A hollow shaft joins motor, brake and gear in a robot's wrist joint. Its datum is the gear end, z toward the brake.

- Through it passes a fixed-length cable tube, 15 mm outside, turning at another speed.
- Gear input: bore 23 mm, z 0 to 10, pressed on.
- A seal, 21 mm outside and 3 wide, sits in the gear end and runs on the cable tube.
- Two ball bearings, 25 mm bore and 7 wide, start at z 14 and 55.5. They are pushed toward each other.
- Motor rotor: bore 33 mm, z 25 to 49, bonded on.
- Brake disc: two flats 22 mm apart, near z 70 to 80.
- Encoder ring: bore 21 mm, 3.6 wide, from z 84.5, held by a set screw.
- Speed 3,000 rpm; torque up to 2 N m.
- Yearly need: 600.

Torque is no problem for a shaft this wide; thin walls and true running are. I turn it from quenched and tempered 42CrMo4, 88.1 mm long, and grind the seats of bearings and gear input. A 17 mm bore leaves 1 mm round the cable tube.

The diameters step so that each piece slides on from its own end: 23.05 mm for the pressed gear input, 25.012 for the bearings, 32.94 for the rotor with its film of adhesive. A 36 mm collar stops the rotor, and 28 mm shoulders face the two bearings outward, so they can be preloaded against them.

Milled flats on the 24 mm end drive the brake disc without a key, and leave 2.5 mm of wall. The encoder ring sits beyond them on 20.98 mm.

The weakest place is at the gear end, where the seal's recess leaves only 1 mm under the press fit. At 2 N m the shear there is about 3 MPa. The press fit loads it far more: 0.05 mm of grip on 23 mm squeezes the wall with about 0.05 / 23 x 210,000 = 460 MPa. Quenched and tempered, the steel yields at 650 MPa or more, so it holds; soft-annealed bar won't do.

The part in build123d (millimetres):

```python
"""Small motor shaft. z = 0 is the joint housing's output end, so the shaft's gear end, the brief's datum, lies at z = 43."""

import math
from dataclasses import dataclass
from build123d import *

SOCKET_SLIP = 0.09  # play of a spigot between two links
BOND = 0.06  # play of a bonded seat
BEARING_GRIP = 0.012  # k6 seat in an inner ring, N6 round an outer one
CAM_GRIP = 0.05  # wave generator on its shaft
RING_SLIP = 0.02  # play of an encoder ring on its seat
SHIM, NIP = 0.3, 0.03  # each ring of an output bearing is measured, and gets the shim that squeezes it by this much
LEAD = 0.5  # lead-in chamfer
RUN_GAP = 1  # between a housing and the collar that turns below it
PILOT = 3  # depth of a register
BEARING_W = 7
BOARD_T, READER_T, CABLE_PLATE_T, PLATE_HUB = 1.6, 1.6, 3, 1
RING_GAP, SENSOR_GAP, SENSOR = 0.5, 0.8, (3, 3, 1)  # under each encoder ring, and from its face to its sensor
GASKET_GAP = 2
HOSE_ELBOW_D = 10.4
SUNK = 0.3  # how far a countersunk head lies below a round face


@dataclass
class Rear:
    """What lies behind a motor."""
    name: str
    tube_d: float  # cable tube
    tube_wall: float
    tube_seal: tuple  # outside, width
    tube_bearing: float  # outside
    bearing_d: float
    bearing_od: float
    washer_h: float  # wave washer at work
    ring_seat: float  # shaft under the motor's encoder ring
    rings: tuple  # outside of the output's and of the motor's encoder ring
    ring_screw: tuple  # thread, length
    flats: float  # shaft across the flats that drive the brake
    brake_d: float
    brake_h: float
    brake_screw: float  # length
    post_m: int  # thread of posts, and of the screws of brake, board and cap
    post_r: float
    reader_post: float
    board_post: float
    headroom: float  # board to cap
    lap: tuple  # the cap's skirt: wall, depth
    boss_r: float  # round a cap screw
    cap_sink: tuple  # diameter, depth
    cap_screw: float  # length
    board_hole: float
    hose_x: float
    core_d: float  # each of the harness's two power cores
    signal_d: float  # its control cable
    lead_d: float  # each of the motor's three leads
    plug: tuple  # depth, width and height of the motor's connector
    plug_at: tuple
    pin_pitch: float  # its power pins
    pin_hole: float
    terminal: tuple  # soldered screw terminal: thread, side, height, pins a side
    terminal_r: float
    lug: tuple  # palm's width and thickness, hole to end, barrel's outside, bore and length
    rise_r: float  # where the cores come up past the board
    sockets: tuple  # the control cable's sockets with their plugs, for the tube and for the branch: depth, width, height
    sockets_r: tuple
    power_plug: tuple  # in-line pair: diameter, length
    control_plug: tuple  # width, thickness, length
    lanes: dict  # each strand's place in the cable tube

    def __post_init__(self):
        self.bore_r = self.tube_d / 2 - self.tube_wall
        self.hub_r = self.tube_bearing / 2 + 2
        self.window_w = self.plug[1] + 4
        self.ring_h = (self.reader_post - SENSOR[2] - SENSOR_GAP) / 2 - RING_GAP
        self.ring_z = (2 * RING_GAP + self.ring_h, RING_GAP)  # output's and motor's, above the brake


WRIST_REAR = Rear("Wrist", tube_d=15, tube_wall=1, tube_seal=(21, 3), tube_bearing=21, bearing_d=25, bearing_od=37, washer_h=1.8, ring_seat=21, rings=(33, 43),
                  ring_screw=(2, 4), flats=22, brake_d=62, brake_h=17, brake_screw=25, post_m=3, post_r=26, reader_post=10, board_post=5, headroom=12.3,
                  lap=(1.5, 5), boss_r=4.5, cap_sink=(6.5, 2.2), cap_screw=12, board_hole=24, hose_x=38.5, core_d=3, signal_d=4, lead_d=2.4,
                  plug=(8, 16, 20), plug_at=(-43, 11), pin_pitch=4.5, pin_hole=1.7, terminal=(4, 7, 4, 2), terminal_r=28, lug=(8, 1.6, 14, 4.2, 2.6, 7), rise_r=42,
                  sockets=((7, 16, 4.4), (4.5, 13.3, 7.3)), sockets_r=(34, 37.5), power_plug=(7, 32), control_plug=(12, 7, 24),
                  lanes={"air": (0.6, 2), "control": (-3.2, -1.7), "0 V": (-0.3, -4.1), "48 V": (2.9, -3)})


@dataclass
class Size:
    """One size of joint. z = 0 is the housing's output end, the cap lies at +z, the branch at +x and the bulge at -x."""
    name: str
    r: float  # barrel
    bulge_r: float
    bulge: float  # the bulge's centre behind the axis
    step: float  # where the bulge begins
    neck: float  # output end to the branch's axis
    top: float  # branch's axis to the cap's face
    branch: float  # axis to the branch's end
    cap_edge: float
    groove_w: float
    groove_pitch: float
    grooves: tuple  # each field: x of its first groove, and how many
    wall: float
    socket_r: float
    spigot: float  # length
    band_w: float
    band_t: float
    radial_m: int
    radial_n: int
    radial_at: float  # from the socket's end
    radial_screw: float
    key_pin: float  # length
    collar: float  # output flange's rim
    web: float  # output flange's floor
    recess_r: float  # round its screws' heads
    flange: float  # housing's inner flange
    case_d: float
    case_m: int
    case_n: int
    case_pcd: float
    case_screw: float
    case_pin: tuple  # diameter, length
    case_pins: tuple  # their places in screw pitches; uneven, so that the drive goes in one way only
    seal: tuple  # bore, outside, width
    roller: tuple  # crossed roller bearing: bore, outside, width, rollers' circle, roller
    hub_lip: float
    hub_pin: tuple  # diameter, length
    teeth_d: float
    spline: tuple  # circular spline: outside, width, bolt circle, thread, screw length, screws
    cup: float  # flexspline's output face to the circular spline
    boss: tuple  # flexspline's boss: outside, bore, thickness, bolt circle, thread, screw length
    keeper: tuple  # two screws keep nut, flexspline and hub together while the flange is off: circle, thread, length
    nut_t: float
    plate_t: float  # front plate and motor housing's flange
    motor: tuple  # stator outside, stack, air gap diameter, rotor bore, end winding, bare rim
    can_wall: float
    ratio: int
    brake: str
    rear: Rear

    def __post_init__(self):
        self.branch_r = self.r - 1.5
        self.bore_r = self.r - self.wall
        self.band_r = self.branch_r - self.band_t
        self.spigot_r = self.socket_r - SOCKET_SLIP / 2
        self.spigot_bore_r = self.band_r - SUNK - self.radial_screw - 0.7
        self.socket_depth = self.spigot + 0.5
        self.radial_thread = round(self.socket_r - self.spigot_bore_r + 0.7)
        self.shoulder = RUN_GAP + self.collar  # housing's end to the next socket's end
        self.floor = -RUN_GAP - self.web
        self.hub_z = self.flange + PILOT
        self.roller_top = self.flange + self.roller[2]
        self.shim_top = self.roller_top + SHIM - NIP
        self.flex_z = self.roller_top + self.hub_lip
        self.tube_z = self.flex_z - PILOT
        self.nut_z = self.flex_z + self.boss[2]
        self.nut_top = self.nut_z + self.nut_t
        self.spline_z = self.flex_z + self.cup
        self.spline_top = self.spline_z + self.spline[1]
        self.can_z = self.spline_top + self.plate_t
        self.front_bearing = self.spline_top + 4
        self.stack_z = max(self.front_bearing + BEARING_W + 4, self.can_z + 3.5 + self.motor[4])
        self.stack_top = self.stack_z + self.motor[1]
        self.rear_bearing = self.stack_top + self.motor[4] + 2
        self.brake_z = round(self.rear_bearing + BEARING_W + self.rear.washer_h + 2.5)
        self.brake_top = self.brake_z + self.rear.brake_h
        self.shaft_top = self.brake_top + RING_GAP + self.rear.ring_h
        self.reader_z = self.brake_top + self.rear.reader_post
        self.plate_z = self.reader_z + READER_T
        self.tube_top = self.plate_z + CABLE_PLATE_T + PLATE_HUB
        self.board_z = self.plate_z + CABLE_PLATE_T + self.rear.board_post
        self.board_top = self.board_z + BOARD_T
        self.ceiling = self.board_top + self.rear.headroom
        self.hose_z = self.ceiling - HOSE_ELBOW_D / 2 - 0.3
        self.rim = self.ceiling - GASKET_GAP
        self.cap_z = self.ceiling - self.rear.lap[1]
        self.length = self.neck + self.top
        self.cap_seat = self.length - self.rear.cap_sink[1]
        self.can_r = self.motor[0] / 2 + self.can_wall
        self.window_z = self.stack_top + 1
        self.lead_angle = round(math.degrees(math.atan2(self.rear.plug_at[1], self.rear.plug_at[0])))


SMALL = Size("Small", r=49, bulge_r=44, bulge=18, step=24, neck=75, top=90, branch=62, cap_edge=4, groove_w=2, groove_pitch=4.5, grooves=((1.5, 8), (-28, 5)),
             wall=4, socket_r=42.5, spigot=15, band_w=12.5, band_t=1, radial_m=4, radial_n=10, radial_at=7, radial_screw=10, key_pin=10, collar=2, web=5, recess_r=24,
             flange=8, case_d=88, case_m=4, case_n=8, case_pcd=77, case_screw=12, case_pin=(4, 16), case_pins=(0, 3), seal=(47, 58, 6),
             roller=(40, 65, 10, 52, 3.8), hub_lip=3, hub_pin=(3, 12), teeth_d=63.5, spline=(85, 10, 75, 4, 30, 12), cup=22, boss=(40, 20, 5, 30, 6, 40),
             keeper=(33, 3, 20), nut_t=8, plate_t=5, motor=(60, 24, 43, 33, 4.5, 1.8), can_wall=3, ratio=100, brake="Wrist", rear=WRIST_REAR)
ABOVE = (Align.CENTER, Align.CENTER, Align.MIN)


def half_section(corners):
    """The section of a turned piece, through corners (r, z). A third number chamfers that corner, or rounds it if negative."""
    with BuildSketch() as section:
        with BuildLine():
            Polyline(*[corner[:2] for corner in corners], close=True)
        make_face()
        for r, z, size in (corner for corner in corners if len(corner) == 3):
            vertex = section.vertices().sort_by_distance((r, z, 0))[0]
            chamfer(vertex, size) if size > 0 else fillet(vertex, -size)
    return Plane.XZ * section.face()


def motor_shaft_section(j, stock=0):
    """stock is left on the seats of bearings and wave generator, for grinding."""
    d, bore_r, rotor_r = j.rear.bearing_d, j.rear.tube_d / 2 + 1, (j.motor[3] - BOND) / 2
    cam_r, seat_r, lip_r, brake_r, ring_r = (d - 2 + CAM_GRIP) / 2 + stock, (d + BEARING_GRIP) / 2 + stock, d / 2 + 1.5, d / 2 - 0.5, (j.rear.ring_seat - RING_SLIP) / 2
    front_top, rear_top, top = j.front_bearing + BEARING_W, j.rear_bearing + BEARING_W, j.shaft_top
    seal_r, seal_top, ring_z = j.rear.tube_seal[0] / 2, j.spline_z + j.rear.tube_seal[1] + LEAD, j.brake_top + RING_GAP
    return [(bore_r, seal_top), (seal_r, seal_top), (seal_r, j.spline_z, 0.2), (cam_r, j.spline_z, 0.3 + stock), (cam_r, j.spline_top), (seat_r, j.spline_top, 0.3), (seat_r, front_top), (lip_r, front_top),
            (lip_r, j.stack_z - 2), (rotor_r + 1.5, j.stack_z - 2), (rotor_r + 1.5, j.stack_z), (rotor_r, j.stack_z), (rotor_r, j.stack_top, LEAD), (lip_r, j.stack_top),
            (lip_r, j.rear_bearing), (seat_r, j.rear_bearing), (seat_r, rear_top + 0.5 - 2 * stock), (brake_r, rear_top + 1.5), (brake_r, ring_z, 0.3),
            (ring_r, ring_z), (ring_r, top, 0.3), (bore_r, top, 0.3)]


j = SMALL

with BuildPart() as part:
    revolve(half_section(motor_shaft_section(j)), Axis.Z)
    with Locations(*[(0, side * (j.rear.flats / 2 + 5), j.brake_z + 2) for side in (-1, 1)]):  # flats for the brake disc
        Box(j.rear.bearing_d, 10, j.rear.brake_h, align=ABOVE, mode=Mode.SUBTRACT)

result = part.part
```
